A brushless motor's rotor turns at 3,000 rpm and passes up to 1.0 N m to a gearbox through a 9 mm socket with a keyway for a 3 x 3 x 14 parallel key. Counted from the motor's mounting face toward its rear, the socket's full bore runs from -6 to -24.5 mm and its floor lies at -27.5 mm. A 10 x 26 x 8 bearing sits at 1.5 to 9.5 mm and is pushed forward by the shaft, and an 8 x 19 x 6 bearing sits at 71.5 to 77.5 mm. The rotor's steel core has an 11 mm bore, lies between 19 and 63 mm, and goes on from the rear. A spring behind the rear bearing preloads both with about 30 N. We build 20,000 motors a year.

The diameters step down from a collar toward both ends, so every part can be pushed on from its own side. I turn the shaft from C45, mill the keyseat and grind the seats.

The drive end is 8.98 mm, a sliding fit in the socket, and reaches to -25 mm, 2.5 mm short of the floor. The keyseat is 1.8 mm deep. Taking the 7.2 mm that remains as a full round, 1.0 N m gives about 14 MPa of shear.

The collar is 12.4 mm across. Its front shoulder pushes the front bearing forward, and its rear one stops the core at 19 mm. The core's seat is 11.01 mm, which centres it. The 12 mm next to the collar are raised to 11.08 mm and grip it for the torque, so the tight part of the pressing comes last. Behind the core the shaft drops to 10.5 mm, then to the 8 mm seat, whose shoulder sets the rear bearing's place.

The model, in CadQuery:

```python
"""Motor shaft."""

import cadquery as cq

MOTOR_FACE = 55  # output axis to the motor's flange
LEAD_IN = 0.5
FRONT_BEARING, FRONT_BEARING_Z = (10, 26, 8), 1.5  # 6000, from the motor's flange
REAR_BEARING, REAR_BEARING_Z = (8, 19, 6), 71.5  # 698: it passes the Hall board on the finished rotor
MOTOR_FIT = 0.006
FRONT_D, REAR_D = (bearing[0] + MOTOR_FIT for bearing in (FRONT_BEARING, REAR_BEARING))
CENTRE_HOLE = 1.5
SOCKET_D = 9
PILOT_L = 1.6
STACK_X = 74
CORE_L = 44
CORE_SEAT_D = 11
CORE_PRESS = 0.01
CORE_KNURL_L, CORE_KNURL_PRESS = 12, 0.08  # a straight knurl carries the torque, and the ground seat centres the core
SHAFT_D, SHAFT_OUT, SHAFT_COLLAR_D, SHAFT_TAIL_D = 8.98, 25, 12.4, 10.5
KEY_W, KEY_L, KEY_Z, KEYSEAT_DEEP = 3, 14, -15.5, 1.8  # DIN 6885 A

# On XZ the points are (radius, z) of a turned piece.
FRONT_SEAT_END = FRONT_BEARING_Z + FRONT_BEARING[2]
CORE_Z = STACK_X - MOTOR_FACE
SHAFT_END = REAR_BEARING_Z + REAR_BEARING[2]
SHAFT_FRONT = [(SHAFT_D / 2 - LEAD_IN, -SHAFT_OUT), (SHAFT_D / 2, LEAD_IN - SHAFT_OUT), (SHAFT_D / 2, -PILOT_L - 1), (FRONT_D / 2, -PILOT_L), (FRONT_D / 2, FRONT_SEAT_END),
               (SHAFT_COLLAR_D / 2, FRONT_SEAT_END)]
SEAT_D, KNURL_D, KNURL_END = CORE_SEAT_D + CORE_PRESS, CORE_SEAT_D + CORE_KNURL_PRESS, CORE_Z + CORE_KNURL_L
SHAFT_REAR = [(SHAFT_COLLAR_D / 2, CORE_Z), (KNURL_D / 2, CORE_Z), (KNURL_D / 2, KNURL_END), (SEAT_D / 2, KNURL_END + 1), (SEAT_D / 2, CORE_Z + CORE_L), (SHAFT_TAIL_D / 2, CORE_Z + CORE_L + 1),
              (SHAFT_TAIL_D / 2, REAR_BEARING_Z), (REAR_D / 2, REAR_BEARING_Z), (REAR_D / 2, SHAFT_END - LEAD_IN), (REAR_D / 2 - LEAD_IN, SHAFT_END)]
KEYSEAT_X = SOCKET_D / 2 - KEYSEAT_DEEP

shaft = (
    cq.Workplane("XZ")
    .polyline([(0, -SHAFT_OUT), *SHAFT_FRONT, *SHAFT_REAR, (CENTRE_HOLE, SHAFT_END), (0, SHAFT_END - CENTRE_HOLE)])
    .close()
    .revolve(360, (0, 0, 0), (0, 1, 0))
)
keyseat = (
    cq.Workplane("YZ", origin=(KEYSEAT_X, 0, 0))
    .center(0, KEY_Z)
    .slot2D(KEY_L, KEY_W, 90)
    .extrude(KEY_W)
)

result = shaft.cut(keyseat)
```
